Our bandsaw has two outlets for 100 mm extraction hoses. Each is a tube, 100 mm outside and 96 mm inside, that stands square on the housing's flat rear wall. This part joins tube and wall.

Measured from the tube's axis, the wall has a 96 mm opening, crossed by bars at the upper outlet, and two M6 threads, 59 mm to either side. The button-head screws are 10.5 mm across the head and must go in with the tube in place.

At the lower outlet the two screws lie level. At the upper one they stand one above the other, because a bracket's side plate rises 70 mm to the right of the axis. The same part has to fit both. It sees the weight and tugging of a hose, and dusty air. With two on each saw, we need 1,000 a year.

A flat plate does this job, so it is laser-cut from 2 mm S235 and needs no bending. That matches the tube's wall, and the two weld together evenly. Tube and flange are coated as one piece.

The hole is 96 mm, the same as the tube's bore and the wall's opening, so no ledge catches chips.

The outline is 138 x 116 mm with 8 mm corners. The long way leaves 10 mm beyond each screw's centre. The short way leaves 8 mm outside the tube for the weld. A square of 138 mm would come within 1 mm of the bracket at the upper outlet; at 116 mm across, with a long side toward it, the gap is 12 mm.

The screw holes are 6.6 mm. At 59 mm from the axis, the screws' heads stand almost 4 mm clear of the tube, which leaves room for a small weld.

The model, in CadQuery:

```python
"""Port flange."""

import cadquery as cq

PORT_T = 2
PORT_D = 100
PORT_SCREW = 59
CLEAR = {3: 3.4, 4: 4.5, 5: 5.5, 6: 6.6, 8: 9, 10: 11, 12: 13.5}

flange = (
    cq.Workplane("XY")
    .rect(138, 116)
    .extrude(PORT_T)
    .edges("|Z")
    .fillet(8)
    .faces(">Z")
    .workplane(origin=(0, 0, PORT_T))
    .hole(PORT_D - 2 * PORT_T)
    .pushPoints([(-PORT_SCREW, 0), (PORT_SCREW, 0)])
    .hole(CLEAR[6])
)

result = flange
```
